Grippers bolt to this last piece of a robot arm, whose tool face follows ISO 9409-1-160-6-M10: 100 mm centring bore, six M10 on a 160 circle and a 10 mm pin. Behind it is a reducer's turning carrier, 150 across, whose face lies 28 mm behind the tool face, with twelve M10 threads on a 76 circle and a 10 mm clocking pin 60 from the axis; the reducer's fixed case, 224 across, begins 6 mm behind the carrier's face, and the heads of its eight M8 screws, 13 across and 8 high, stand forward from it on a 202 circle. It carries 280 kg with the centre 300 mm ahead, and 2.4 kN m of twist at the drive's peak, in coolant mist; 300 a year.

The tool's threads hold 280 kg on a 300 mm lever, so the flange is turned from quenched and tempered 42CrMo4, then drilled and blackened.

It is 180 across, less than the standard's 200, at which its rim would strike the heads of the case's screws, so tools must centre in the bore. That leaves 5 mm of steel outside the M10 threads, and 4.5 mm of air between the rim and those heads. The flange is 32 thick. Its rear rim reaches 4 mm over the carrier as a pilot and stays 2 mm clear of the fixed case.

The carrier's screws sit in a 96 mm well behind the centring bore. The well's floor is 9 thick, and 10 mm heads stay below the 8 mm deep centring bore, so a tool's spigot can enter fully. Their friction gives 12 x 38 kN x 0.15 x 0.038 m = 2.6 kN m, only just over the 2.4 peak, so they must be tightened with care.

Five more M10 threads fill the 30° steps of the tool circle, and the pin takes the twelfth place. This lets a tool be bolted on at more angles, though with five screws and without its pin. At 38 kN each, those five hold only 5 x 38 kN x 0.15 x 0.08 m = 2.3 kN m, less than the 2.4 peak, so the drive must be limited to 2 kN m with a tool at these angles.

The model, in CadQuery:

```python
"""Tool flange."""

import math
import cadquery as cq

FLANGE_OUT = 268  # wrist centre to the flange face
LEAD_IN = 1  # chamfer at the mouth of a seat

TAP_SIZE, TAP_PITCH, TAP_DRILL = 10, 1.5, 8.5
CLEARANCE = 11
DRILL_POINT = 118

CARRIER_D = 150
BOLT_CIRCLE = 76
REDUCER_DOWEL = (60, 0)
DOWEL_D, DOWEL_LENGTH = 10, 24
CARRIER_6_FACE = 240

FLANGE_D, FLANGE_THICK, FLANGE_CENTRING, FLANGE_CIRCLE = 180, 32, (100, 8), 160
FLANGE_SEAT = CARRIER_6_FACE - FLANGE_OUT
FLANGE_BORE, FLANGE_WELL = 30, (96, 19)


def drilled(size, depth, drill, deep):
    """A hole down from the origin: full size to depth, then the drill to deep and its point."""
    tip = deep + drill / 2 / math.tan(math.radians(DRILL_POINT / 2))
    profile = [(0, 0.5), (size / 2, 0.5), (size / 2, -depth), (drill / 2, -depth)]
    if deep > depth:
        profile.append((drill / 2, -deep))
    profile.append((0, -tip))
    return cq.Workplane("XZ").polyline(profile).close().revolve(360, (0, 0, 0), (0, 1, 0))


tool_screw = drilled(TAP_SIZE, 16, TAP_DRILL, 16 + 3 * TAP_PITCH)
dowel_hole = drilled(DOWEL_D, DOWEL_LENGTH / 2 + 1, DOWEL_D - 0.15, DOWEL_LENGTH / 2 + 1)

# the flange with its pilot, bore, well and centring recess
piece = (
    cq.Workplane("XZ")
    .polyline([
        (FLANGE_D / 2 - 1, -FLANGE_THICK),
        (FLANGE_D / 2, -FLANGE_THICK + 1),
        (FLANGE_D / 2, -1.5),
        (FLANGE_D / 2 - 1.5, 0),
        (FLANGE_CENTRING[0] / 2 + LEAD_IN, 0),
        (FLANGE_CENTRING[0] / 2, -LEAD_IN),
        (FLANGE_CENTRING[0] / 2, -FLANGE_CENTRING[1]),
        (FLANGE_WELL[0] / 2, -FLANGE_CENTRING[1]),
        (FLANGE_WELL[0] / 2, -FLANGE_WELL[1]),
        (FLANGE_BORE / 2, -FLANGE_WELL[1]),
        (FLANGE_BORE / 2, FLANGE_SEAT),
        (CARRIER_D / 2, FLANGE_SEAT),
        (CARRIER_D / 2, -FLANGE_THICK + LEAD_IN),
        (CARRIER_D / 2 + LEAD_IN, -FLANGE_THICK),
    ])
    .close()
    .revolve(360, (0, 0, 0), (0, 1, 0))
)

# carrier bolts
bolts = (
    cq.Workplane("XY", origin=(0, 0, FLANGE_SEAT - 1))
    .polarArray(BOLT_CIRCLE / 2, 15, 360, 12)
    .circle(CLEARANCE / 2)
    .extrude(-FLANGE_WELL[1] - FLANGE_SEAT + 1.5)
)
piece = piece.cut(bolts)

# tool screws, with a dowel in the twelfth place
screws = (
    cq.Workplane("XY")
    .polarArray(FLANGE_CIRCLE / 2, 120, 300, 11)
    .eachpoint(lambda loc: tool_screw.val().moved(loc))
)
for screw in screws.vals():
    piece = piece.cut(cq.Workplane(obj=screw))
piece = piece.cut(dowel_hole.translate((0, FLANGE_CIRCLE / 2, 0)))

# dowel to the reducer, from below
piece = piece.cut(
    dowel_hole.rotate((0, 0, 0), (1, 0, 0), 180).translate((*REDUCER_DOWEL, FLANGE_SEAT))
)

result = piece
```
